We need the rail that carries one side of a laser cutter's gantry; 80 a year. Take the middle of its top face as datum.

It fits between two 20 mm square legs whose inner faces are 1,500 mm apart, with its top level with theirs. The carriage has two 24 mm V wheels above and two below, 212 mm apart, with 45 degree flanks and a 5.8 mm wide rim. The lower axles will be placed to suit your rail. The carriage's side plates are 23 mm apart, and the rail passes between them.

At each end, a corner bracket takes M5 screws 10 mm from the end, 10 and 30 mm below the top, on the outer face. A gusset takes one M5 on the inner face, 18 mm from the end and 30 mm down.

The carriage puts 80 N on the rail. Sag at mid-span must stay under 2.5 mm. Dry indoor use, with some smoke.

The wheels need a track above and below, and the brackets need threads in both sides. Slotted aluminium profile provides all of these without machining. The lips of its slots are bevelled at 45 degrees, so they guide the wheels, and slot nuts take the M5 screws.

Sag decides the section. A 20 x 40 profile standing upright has a second moment of about 47,600 mm⁴. Then 80 x 1500³ / (48 x 69,000 x 47,600) gives 1.7 mm, and the rail's own weight adds under 0.2 mm. Laid flat, the same profile would sag more than 6 mm.

Upright, its two side slots lie 10 and 30 mm below the top, where the bracket and gusset screws are. Its 20 mm width leaves 1.5 mm beside each carriage plate.

The only operation is sawing 6063-T6 stock to 1,500 mm. It has no drilled holes, and the surface stays plain.

CAD program (FreeCAD, mm):

```python
"""Side rail. x runs along it and z points up; the origin is its centre, 20 mm below the middle of its top face."""

import FreeCAD as App
import Part
from FreeCAD import Vector

CELL = 20
HALF = CELL / 2
PROFILE_R = 1.5
CORE_D = 4.2  # tap drill of M5
LIP = 1.6
SLOT_SHAPE = [(4.3, 0), (3.1, 1.2), (3.1, LIP), (5.5, LIP), (5.5, 3.4), (2.8, 6.1)]  # half width, depth
VOID_SHAPE = [(8.2, 2.7), (6.2, 2.7), (2.8, 6.1)]  # a quarter of the 20 x 40's middle void
FRAME_L = 1540
LEG_X = FRAME_L / 2 - HALF
IN_X = LEG_X - HALF


def profile_section(cells):
    """Outline (w, h), voids and cores of a profile of so many 20 mm cells."""
    cores = [CELL * k - HALF * (cells - 1) for k in range(cells)]
    groove = [(-s, deep) for s, deep in SLOT_SHAPE] + SLOT_SHAPE[::-1]
    side = [(HALF - deep, h + s) for h in cores for s, deep in groove] + [(HALF, HALF * cells)]
    end = [(-s, HALF * cells - deep) for s, deep in groove] + [(-HALF, HALF * cells)]
    upper = VOID_SHAPE + [(-w, h) for w, h in VOID_SHAPE[::-1]]
    return side + end + [(-w, -h) for w, h in side + end], [upper + [(-w, -h) for w, h in upper]] * (cells - 1), cores


def prism(points, length):
    """The section through these (w, h) points, extruded along x and centred on the origin."""
    corners = [Vector(-length / 2, w, h) for w, h in points]
    return Part.Face(Part.makePolygon(corners + corners[:1])).extrude(Vector(length, 0, 0))


cells = 2
length = 2 * IN_X

outline, voids, cores = profile_section(cells)
bar = prism(outline, length)
corner_edges = [
    e for e in bar.Edges if abs(e.CenterOfMass.y) + abs(e.CenterOfMass.z) > HALF * (cells + 1) - 0.1
]
bar = bar.makeFillet(PROFILE_R, corner_edges)
for void in voids:
    bar = bar.cut(prism(void, length))
for h in cores:
    bar = bar.cut(Part.makeCylinder(CORE_D / 2, length, Vector(-length / 2, 0, h), Vector(1, 0, 0)))

result = bar
Part.show(result)
```
